A robot's upper arm swings between two cheeks. A reducer in the right cheek drives it and alone sets its axis; this part carries the arm's other side from the left cheek, whose bore may lie slightly out of line. Depths are from the left cheek's outer seat, Ø172, with a Ø140 bore 10 mm deep and eight M6 threads on Ø156, starting at 22.5°. The arm's ball bearing, 120 x 136 x 8 mm, lies from 13 to 21 mm deep, its outer ring fixed in the arm; its axial place varies with the build. The radial load is up to 2.5 kN. Cables and a motor need a clear way of Ø105 through the middle, and a Ø6 setting pin must pass 78 mm from the axis at 225°. We build 800 arms a year.

The part is a hollow flanged journal, turned from C45 tube. The journal is Ø119.98, so the inner ring slides on. It is 9.5 mm long for an 8 mm bearing, which leaves 1.5 mm of float and keeps the support from pushing the arm sideways against the reducer.

The spigot is Ø139.5 in the Ø140 bore. That play is deliberate: the stub first finds its line in the bearing, and then the eight M6 screws clamp its 7 mm flange.

The bore is Ø109, with both mouths chamfered for the cables. The journal wall is 5.5 mm; at 2.5 kN and 17 mm from the seat it bends at under 1 MPa, so strength does not set it. A Ø9 hole between two screws passes the setting pin with room for the stub's shift. Spigot and journal are cut in one chucking.

CAD program (build123d, mm):

```python
"""J2 stub."""

import math
from functools import cache
from typing import NamedTuple
from build123d import *

LEAD = 0.5  # lead-in chamfer
BEARING_GRIP = 0.025
PITCH = {2.5: 0.45, 3: 0.5, 4: 0.7, 5: 0.8, 6: 1, 8: 1.25, 10: 1.5}
CORE_DRILL = {2.5: 2.05, 3: 2.5, 4: 3.3, 5: 4.2, 6: 5, 8: 6.8, 10: 8.5}
CLEAR = {2.5: 2.9, 3: 3.4, 4: 4.5, 5: 5.5, 6: 6.6, 8: 9, 10: 11}
POINT, BREAKOUT = 0.182, 0.5  # height of a 140 degree drill point, per diameter; how far a drill passes its depth


def top(z, x=0, y=0):
    return Plane((x, y, z), (1, 0, 0), (0, 0, 1))


def polar(diameter, angles):
    return tuple((diameter / 2 * math.cos(math.radians(a)), diameter / 2 * math.sin(math.radians(a))) for a in angles)


def circle_of(diameter, count, start=0):
    return polar(diameter, [start + 360 * k / count for k in range(count)])


class Holes(NamedTuple):
    """Holes from a face: "drill", "tap" (blind), "tap through", "ream", "sink" (flat floor), "dimple" or "bore" (a seat with a lead-in)."""
    kind: str
    face: Plane
    spots: tuple
    d: float
    depth: float
    countersink: float = 0


class Flat(NamedTuple):
    """A milled face: all is taken off up to height, within a rounded rectangle, but for a spigot of diameter keep."""
    face: Plane
    width: float
    length: float
    radius: float
    height: float
    keep: float = 0


def revolved(profile):
    """A solid about z from (radius, z) corners."""
    with BuildPart() as solid:
        with BuildSketch(Plane.XZ):
            with BuildLine():
                Polyline(*profile, close=True)
            make_face()
        revolve(axis=Axis.Z)
    return solid.part


def chamfered(corners):
    """Breaks each corner given as (radius, z, size)."""
    out = []
    for k, corner in enumerate(corners):
        if len(corner) == 2:
            out.append(corner)
            continue
        for other in (corners[k - 1], corners[(k + 1) % len(corners)]):
            share = corner[2] / math.dist(corner[:2], other[:2])
            out.append(tuple(a + (b - a) * share for a, b in zip(corner[:2], other[:2])))
    return out


def pilot_drill(kind, d, depth):
    """For a tapped or reamed hole: how deep tap or reamer go, and the size and depth of the drill before them."""
    if kind == "ream":
        return depth + 1, round(d - 0.2, 1) if d < 13 else round(d) - 0.25, depth + 2
    full = depth + 2 * PITCH[d] * (kind == "tap through")
    return full, CORE_DRILL[d], full + (3 if kind == "tap" else 2) * PITCH[d]


@cache
def hole_shape(kind, d, depth, countersink):
    r = d / 2
    if kind == "bore":
        return revolved([(0, 0), (r + LEAD, 0), (r, -LEAD), (r, -depth), (0, -depth)])
    if kind == "sink":
        return revolved([(0, 0), (r, 0), (r, -depth), (0, -depth)])
    if kind == "dimple":
        return revolved([(0, 0), (r, 0), (r, -depth), (0, -depth - 0.3 * d)])
    if kind == "drill":
        return revolved([(0, 0), (r, 0), (r, -depth - BREAKOUT), (0, -depth - BREAKOUT - POINT * d)])
    full, core, end = pilot_drill(kind, d, depth)
    mouth = [(countersink / 2, 0), (r, r - countersink / 2)] if countersink else [(r, 0)]
    return revolved([(0, 0), *mouth, (r, -full), (core / 2, -full), (core / 2, -end), (0, -end - POINT * core)])


def outline(width, length, radius):
    with BuildSketch() as sketch:
        if radius == 0:
            Rectangle(width, length)
        elif 2 * radius >= max(width, length):
            Circle(radius)
        elif 2 * radius >= min(width, length):
            SlotOverall(max(width, length), 2 * radius, rotation=90 * (length > width))
        else:
            RectangleRounded(width, length, radius)
    return sketch.sketch


def prism(face, sketch, amount, taper=0, edge=0):
    """The sketch raised from a face, with draft and a rounded end."""
    with BuildPart() as solid:
        extrude(sketch.face(), amount, dir=(0, 0, 1), taper=taper)
        if edge:
            fillet(solid.faces().sort_by(Axis.Z)[-1].edges(), edge)
    return solid.part.solid().moved(face.location)


def cut(*solids):
    add(list(solids), mode=Mode.SUBTRACT)


def machine(*features):
    """Takes milled faces and holes off the piece that is being built."""
    for feature in features:
        if isinstance(feature, Flat):
            sketch = outline(feature.width, feature.length, feature.radius)
            cut(prism(feature.face, sketch - outline(feature.keep, feature.keep, feature.keep / 2) if feature.keep else sketch, feature.height))
        else:
            with Locations(feature.face), Locations(*feature.spots):
                add(hole_shape(feature.kind, feature.d, feature.depth, feature.countersink), mode=Mode.SUBTRACT)


class Bearing(NamedTuple):
    bore: float
    outside: float
    width: float

    @property
    def seat(self):
        return self.outside - BEARING_GRIP


J2_BEARING = Bearing(120, 136, 8)
J2_BORE = 140
J2_PLATE_D = 170
J2_PLATE_SPOTS = circle_of(156, 8, 22.5)
J2_NEAR_SEAT = 90
HUB_FACE = 77
J2_ORIGIN = polar(156, [225])
STUB_PLAY, JOURNAL_PLAY, STUB_FLOAT = 0.5, 0.02, 1.5  # a stub finds its line in the bearing before its screws are tightened, and the inner ring floats on it


def stub_profile(bearing, flange_d, flange, pilot, reach):
    """A hollow support stub: the flange seats on z = 0, the journal ends reach below it"""
    bore, journal, shoulder, step, spigot = bearing.bore / 2 - 5.5, (bearing.bore - JOURNAL_PLAY) / 2, bearing.bore / 2 + 2.5, bearing.width + STUB_FLOAT - reach, (pilot - STUB_PLAY) / 2
    return chamfered([(bore, flange, 3), (flange_d / 2, flange, LEAD), (flange_d / 2, 0), (spigot, 0), (spigot, -6, LEAD), (shoulder, -6), (shoulder, step), (journal, step), (journal, -reach, LEAD), (bore, -reach, 2)])


J2_STUB_FLANGE = 7
J2_STUB = stub_profile(J2_BEARING, J2_PLATE_D, J2_STUB_FLANGE, J2_BORE, J2_NEAR_SEAT - HUB_FACE + J2_BEARING.width)
J2_STUB_CUTS = {"Screw holes": Holes("drill", top(J2_STUB_FLANGE), J2_PLATE_SPOTS, CLEAR[6], J2_STUB_FLANGE), "Origin pin way": Holes("drill", top(J2_STUB_FLANGE), J2_ORIGIN, CLEAR[8], J2_STUB_FLANGE)}
profile = J2_STUB
cuts = J2_STUB_CUTS

with BuildPart() as piece:
    add(revolved(profile))
    machine(*cuts.values())

result = piece.part
```
